The load surface of a driverless cart: workers slide 400 × 300 mm totes of up to 100 kg onto it by hand. It is used in dry indoor halls, and 150 are needed each year.

Positions from the drive axle (x, forward) and the centre line (y).
- It rests on a frame at height 394, whose openings are up to 327 × 244 mm. The largest lies under the beacon, from x = -5 to 322 and y = -122 to 122.
- M6 screws go down into the frame at x = ±300, y = ±223, and into corner posts at x = ±338, y = ±233.
- Its edge should be flush with the cart's body, 710 × 500 mm with 25 mm corners.
- A column stands at the rear edge, from x = -355 to -315, 270 mm wide.
- A warning beacon stands on top at x = 215, y = 65. It has three M4 threads on a 60 mm circle in its base, and a lead whose plug needs an 11 mm hole.
- Nothing but column and beacon may catch a sliding tote.

Totes must slide, so every screw head has to lie flush. An M6 countersink is 3.7 mm deep, and in 6 mm plate 2.3 mm remains under it. That sets the thickness, not the load: 1,000 N spread over a strip 300 mm wide and 244 mm long bends it with 30.5 N·m, or 17 MPa.

6061 plate is stiff enough to lie flat over the frame's openings. It is routed in one piece and powder coated. The notch leaves 1 mm round the column, so the deck can be drawn forward and lifted off with the column standing.

The beacon is screwed from below through three 4.5 mm holes, which keeps its screws out of reach. The hole in their middle passes the plug, so the beacon comes off with its lead intact.

CAD program (build123d, mm):

```python
"""Deck. z = 0 is its underside, at height 394 on the cart."""

import math
from build123d import *

RIGHT, LEFT = -1, 1
SIDES = (RIGHT, LEFT)
CLEAR = {3: 3.4, 4: 4.5, 5: 5.5, 6: 6.6, 8: 9}
SUNK_HEAD = 2.24  # ISO 10642, times the thread
LENGTH, WIDTH, CORNER = 710, 500, 25
DECK_T = 6
POST_X, POST_Y = 338, 233
DECK_SCREW = (300, 223)
COLUMN_W = 270
COLUMN_D = 40
COLUMN_X = -LENGTH / 2
BEACON_AT = (215, 65)
BEACON_PCD = 60
BEACON_PLUG = 11
DOWN = (Align.CENTER, Align.CENTER, Align.MAX)
CUT = Mode.SUBTRACT


def both(xs, y):
    """Each x, on the right and on the left."""
    return [(x, side * y) for side in SIDES for x in xs]


def grid(size, at=(0, 0)):
    """The four corners of a rectangle."""
    return [(at[0] + x, at[1] + y) for x, y in both((-size[0] / 2, size[0] / 2), size[1] / 2)]


def circle(d, count, start=0):
    """Points spaced evenly on a circle."""
    turns = [math.radians(start + 360 * k / count) for k in range(count)]
    return [(d / 2 * math.cos(a), d / 2 * math.sin(a)) for a in turns]


def above(points, z):
    return [Pos(x, y, z) for x, y in points]


def drill(places, d, depth):
    with Locations(*places):
        Cylinder(d / 2, depth, align=DOWN, mode=CUT)


def countersink(places, d, depth):
    drill(places, CLEAR[d], depth)
    with Locations(*places):
        Cone(d / 2, SUNK_HEAD * d / 2, (SUNK_HEAD - 1) * d / 2, align=DOWN, mode=CUT)


def patch(x0, x1, y0, y1, r=0, mode=Mode.ADD):
    """A rectangle in a sketch, by its edges."""
    with Locations(((x0 + x1) / 2, (y0 + y1) / 2)):
        RectangleRounded(x1 - x0, y1 - y0, r, mode=mode) if r else Rectangle(x1 - x0, y1 - y0, mode=mode)


POSTS = grid((2 * POST_X, 2 * POST_Y))
DECK_HOLES = grid((2 * DECK_SCREW[0], 2 * DECK_SCREW[1]))
BEACON_HOLES = [(BEACON_AT[0] + x, BEACON_AT[1] + y) for x, y in circle(BEACON_PCD, 3)]

with BuildPart() as deck:
    with BuildSketch():
        RectangleRounded(LENGTH, WIDTH, CORNER)
        patch(COLUMN_X - COLUMN_D, COLUMN_X + COLUMN_D + 1, -COLUMN_W / 2 - 1, COLUMN_W / 2 + 1, 3.5, CUT)
    extrude(amount=DECK_T)
    countersink(above(POSTS + DECK_HOLES, DECK_T), 6, DECK_T)
    drill(above(BEACON_HOLES, DECK_T), CLEAR[4], DECK_T)
    drill(above([BEACON_AT], DECK_T), BEACON_PLUG, DECK_T)  # passes the beacon's plug

result = deck.part
```
